Body of a painting robot's wrist: it tips ±135° in a fork and carries a hollow turning flange. Datum: crossing of bend and tool axes; mm along each axis.

- Fork cheeks: 56.5 either side.
- Right, bend axis: bearing 65 × 7 from 42.5, seal 70 × 4 outside it; drive cup at 40 with 31 spigot, eight M4 on 24 circle; 16 × 5 bearing inside that.
- Left: trunnion at 53, 45 spigot, four M4 on 38 circle; 4 mm zero pin through the fork cheek, 40 forward and 22 down, 6 deep in the body.
- Front: housing at 79, six M4 on 102 circle; 94 adjusting ring at 75, centred 0.15 above the axis; seal 65 × 5 at 54.
- Layshaft, parallel to the tool axis, 40.8 left: bearing 19 × 6 at 19, needle bearing 13 × 10 at 51, 32 mm bevel gear behind. A 19 × 7 sleeve at 12 holds the ball bearing, locked by an M3 set screw from the left; a 20 mm end cover shuts the bore at the rear.

A 22 mm hose bundle passes centrally. Peaks: 43 N·m bend, 30 N·m twist. Two grease ports. Solvent mist. 200 yearly.

Hoses need the middle, so the bend bearings can't share a through shaft. The body becomes a ring at the front with two ears reaching back. The ears stand 50 mm apart at the front and 55 at the rear, and are 28 to 30 mm thick, more at the gear pocket, which leaves depth for the bearing seats. A cone behind the ring leads the hoses in past the gear pocket.

I cast it in A356 in sand, with a core for the bore. It is light at the arm's far end, and at 200 a year a die would not pay. All seats are machined.

- **Width.** 110 mm over the ears leaves 1.5 mm to each fork cheek.
- **Gear pocket.** The bevel gear can't come in along its shaft, so an 18 × 36 mm pocket opens to the left, and the trunnion closes it.
- **Layshaft.** Its two bores are honed in line. The ball bearing's shoulder is relieved, so it touches the outer ring only.
- **Grease.** Lugs above and below carry the M10 × 1 ports, 7 mm right of the middle. In the middle, the housing's top and bottom screw holes would break 2.9 mm into the 5 mm ducts under these ports, and grease would creep out along dry threads. Set aside, each duct passes its screw hole with 2.5 mm of metal between them.

The part in CadQuery (millimetres):

```python
"""Wrist body."""

import math
import cadquery as cq

UP, DOWN, LEFT, RIGHT, FRONT, BACK = (0, 0, 1), (0, 0, -1), (0, -1, 0), (0, 1, 0), (-1, 0, 0), (1, 0, 0)


def on(x, y, z, way):
    """The plane through a point that looks one way. Its x is the link's x, or the link's y if it looks along x."""
    return cq.Plane((x, y, z), RIGHT if way[0] else BACK, way)


def beside(plane, u=0, v=0, w=0):
    return cq.Plane(plane.toWorldCoords((u, v, w)), plane.xDir, plane.zDir)


DRAFT = math.tan(math.radians(1.5))
LEAD_IN, OVERRUN = 0.5, 1.5
REAMING, REAMER_ROOM = 0.2, 0.5  # a reamed hole is drilled so much smaller and deeper
PITCH = {3: 0.5, 4: 0.7}


def polar(r, angle):
    return r * math.cos(math.radians(angle)), r * math.sin(math.radians(angle))


def circle_of(d, count, first=0):
    return [polar(d / 2, first + 360 * k / count) for k in range(count)]


def drafted(plane, length, width, r, height, edge):
    """A cast block: the outline drawn up from its plane with draft, its far edges rounded."""
    inset = height * DRAFT
    foot = cq.Sketch().rect(length, width).vertices().fillet(r)
    end = cq.Sketch().rect(length - 2 * inset, width - 2 * inset).vertices().fillet(r - inset)
    return (
        cq.Workplane(plane)
        .placeSketch(foot, end.moved(cq.Location(cq.Vector(0, 0, height))))
        .loft(ruled=True)
        .faces(">X").edges().fillet(edge)
    )


def spun(plane, profile):
    """A round piece on the plane's axis, from corners (diameter, z)."""
    section = cq.Plane(plane.origin, plane.xDir, plane.yDir * -1)
    return cq.Workplane(section).polyline([(d / 2, z) for d, z in profile]).close().revolve(360, (0, 0, 0), (0, 1, 0))


def seat(plane, d, height, fit=False):
    """A round recess or face. Its floor lies on the plane; a fitting bore has a lead-in at its mouth."""
    if fit:
        wall = [(d, height - LEAD_IN), (d + 2 * LEAD_IN + 0.2, height + 0.1), (0, height + 0.1)]
    else:
        wall = [(d, height + OVERRUN), (0, height + OVERRUN)]
    return spun(plane, [(0, 0), (d, 0), *wall])


def drill(plane, d, depth, flat=False, full=0, core=0):
    """A hole that goes down from the plane; full: how deep it is tapped or reamed, core: the drill under that."""
    core = core or d
    sized = [(d, -full), (core, -full)] if full else []
    point = 0 if flat else core / 2 * math.tan(math.radians(20))
    return spun(plane, [(0, 0), (d, 0), *sized, (core, -depth), (0, -depth - point)])


def tapped_hole(plane, d, thread):
    pitch = PITCH[d]
    return drill(plane, d, thread + 2 * pitch, full=thread, core=round(d - pitch + 0.01, 1))


def reamed_hole(plane, d, depth):
    return drill(plane, d, depth + REAMER_ROOM, full=depth, core=d - REAMING)


def thread_depth(d, length, grip):
    """How deep the hole is tapped for a screw whose head bears at grip above it."""
    return math.ceil(length - grip + 2 * PITCH[d])


WRIST_AXIS = on(0, 0, 0, FRONT)
WRIST_HALF, WRIST_FACE, WRIST_REAR, EAR_IN = 55, 79, 44, 26
HOSE_CONE = [(36, 18), (51.5, WRIST_REAR + 0.5)]
PORT_Y = 7  # the grease ports stand to the right, so their ducts pass the housing's top and bottom screw holes

NEEDLE_BEARING_OD = 13  # outside diameter, once pressed in
NEEDLE_BEARING_L = 10  # width

BEND_SIDE, TWIST_SIDE = on(0, 0, 0, RIGHT), on(0, 0, 0, LEFT)
CUP_FOOT = 40
EAR_BEARING = 42.5
CUP_PILOT, CUP_RECESS = 31, 1.5  # H7: it centres the flexspline
TRUNNION_LAND = 45
SEAT_688 = 16.005
SEAT_698 = 18.995
SEAT_6810 = 64.986
SHAFT_FLOAT = 0.2
CUP_SCREWS = circle_of(24, 8)  # they grip 65 N m
BEND_ZERO = beside(TWIST_SIDE, -40, -22)  # at the bend's zero a 4 mm pin passes through the cheek into the wrist body
TRUNNION_BEARING = 63
SPUR_MODULE = 0.8
PINION_TEETH = 13
RING_TEETH = 89
LAY_OFFSET = SPUR_MODULE * (PINION_TEETH + RING_TEETH) / 2
LAY_AXIS = beside(WRIST_AXIS, -LAY_OFFSET, 0)
LAY_BACK = on(0, -LAY_OFFSET, 0, BACK)
LAY_BEARINGS = (19, 51)
LAY_END = 10
SLEEVE_L = 7
END_COVER_D = 20
TRUNNION_FOOT = WRIST_HALF - 2
LAY_SET_SCREW = on(SLEEVE_L / 2 - LAY_BEARINGS[0], -TRUNNION_FOOT, 0, LEFT)
REAR_SEAL = 54
FLANGE_BEARING = 76
NOSE_RIM = 94
ECCENTRIC, ECCENTRIC_D, ECCENTRIC_FOOT = 0.15, 94, FLANGE_BEARING - 1  # turned by its notch, the ring moves the ring gear up to 0.15 toward or from the pinion
TRUNNION_SCREWS = [polar(19, a) for a in (-137, -48, 48, 137)]
NOSE_SCREWS = circle_of(102, 6, 30)
WRIST_PORTS = [on(-66, PORT_Y, way[2] * 71, way) for way in (UP, DOWN)]

# the ears
ears = (
    cq.Workplane("XZ", origin=(0, 60, 0))
    .polyline([(-60, -46), (39, -36), (39, 36), (-60, 46)]).close()
    .extrude(120)
    .edges("|Y").edges(">X").fillet(34)
)
sides = (
    cq.Workplane("XY", origin=(0, 0, -60))
    .polyline([(-80, -58.5), (40, -56), (40, 56), (-80, 58.5)]).close()
    .extrude(120)
)
gap = (
    cq.Workplane("XY", origin=(0, 0, -60))
    .polyline([(-50, -EAR_IN + 1), (50, -EAR_IN - 1.5), (50, EAR_IN + 1.5), (-50, EAR_IN - 1)]).close()
    .extrude(120)
    .edges("|Z").edges("<X").fillet(5)
)
body = ears.intersect(sides).cut(gap)

face = on(-WRIST_FACE - 2, 0, 0, BACK)
body = body.union(drafted(face, 118, 126, 56, WRIST_FACE + 2 - WRIST_REAR, 6))
body = body.union(drafted(beside(face, PORT_Y), 26, 146, 5, 25, 3))  # lugs of the grease ports
body = body.union(drafted(on(-WRIST_REAR - 1, -29.75, 0, BACK), 20.5, 48, 6, 57, 4))  # wall of the bevel gear's pocket

# The bore, and the cone that leads the hoses past the bevel gear's pocket.
body = body.cut(spun(WRIST_AXIS, [(0, HOSE_CONE[0][1]), *HOSE_CONE, (46, HOSE_CONE[1][1]), (46, WRIST_FACE + 3), (0, WRIST_FACE + 3)]))

# the milled front and sides
body = body.intersect(
    cq.Workplane("XY", origin=(-WRIST_FACE, 0, 0)).box(120, 2 * WRIST_HALF, 160, centered=(False, True, True))
)

# the bevel gear goes in from the side, and the trunnion closes it
body = body.cut(
    cq.Workplane(beside(TWIST_SIDE, -1.5, 0, 24))
    .rect(18, 36)
    .extrude(TRUNNION_FOOT - 24 + OVERRUN)
    .edges("|Y").fillet(4)
)

seats = [
    seat(beside(WRIST_AXIS, 0, -ECCENTRIC, ECCENTRIC_FOOT), ECCENTRIC_D, 4, fit=True),
    seat(beside(WRIST_AXIS, w=61), 78, 14),
    seat(beside(WRIST_AXIS, w=REAR_SEAL), 65, 7, fit=True),
    seat(beside(WRIST_AXIS, w=50), 57, 4),
    seat(beside(WRIST_AXIS, w=WRIST_REAR - 1), 51, 7),
    seat(beside(LAY_AXIS, w=LAY_BEARINGS[1] + NEEDLE_BEARING_L), 14, 18),
    seat(beside(BEND_SIDE, w=WRIST_HALF - 4), 70, 4, fit=True),
    seat(beside(BEND_SIDE, w=EAR_BEARING), SEAT_6810, 8.5, fit=True),
    seat(beside(BEND_SIDE, w=CUP_FOOT + CUP_RECESS), 58, 1),
    seat(beside(BEND_SIDE, w=CUP_FOOT), CUP_PILOT, CUP_RECESS, fit=True),
    seat(beside(BEND_SIDE, w=CUP_FOOT - 5 - SHAFT_FLOAT), SEAT_688, 5 + SHAFT_FLOAT, fit=True),
    seat(beside(BEND_SIDE, w=CUP_FOOT - 6), 13, 1),
    seat(beside(TWIST_SIDE, w=TRUNNION_FOOT), TRUNNION_LAND, 2, fit=True),
]

nose_thread = thread_depth(4, 25, NOSE_RIM - WRIST_FACE)
trunnion_thread = thread_depth(4, 25, TRUNNION_BEARING + 7 - TRUNNION_FOOT)

holes = [
    *(tapped_hole(beside(WRIST_AXIS, u, v, WRIST_FACE), 4, nose_thread) for u, v in NOSE_SCREWS),
    drill(beside(LAY_AXIS, w=WRIST_FACE), 11, 56),
    drill(beside(LAY_BACK, w=40), END_COVER_D, 40 + LAY_END, flat=True),
    # honed in line
    drill(beside(LAY_AXIS, w=LAY_BEARINGS[1] + NEEDLE_BEARING_L), NEEDLE_BEARING_OD - 0.02, NEEDLE_BEARING_L, flat=True),
    drill(beside(LAY_BACK, w=-LAY_END), SEAT_698, LAY_BEARINGS[0] + 6 - LAY_END, flat=True),
    drill(beside(LAY_BACK, w=-LAY_BEARINGS[0] - 6), 16, 1, flat=True),  # the shoulder bears on the outer ring alone
    reamed_hole(beside(BEND_ZERO, w=WRIST_HALF), 4, 6),
    *(tapped_hole(beside(BEND_SIDE, u, v, CUP_FOOT), 4, 9) for u, v in CUP_SCREWS),
    *(tapped_hole(beside(TWIST_SIDE, u, v, TRUNNION_FOOT), 4, trunnion_thread) for u, v in TRUNNION_SCREWS),
    tapped_hole(LAY_SET_SCREW, 3, 4),
]

# the grease ports
for port in WRIST_PORTS:
    holes += [
        drill(beside(port, w=2), 15, 2, flat=True),
        drill(port, 10, 12, full=10, core=9),
        drill(port, 5, 34),
    ]

for tool in seats + holes:
    body = body.cut(tool)

result = body
```
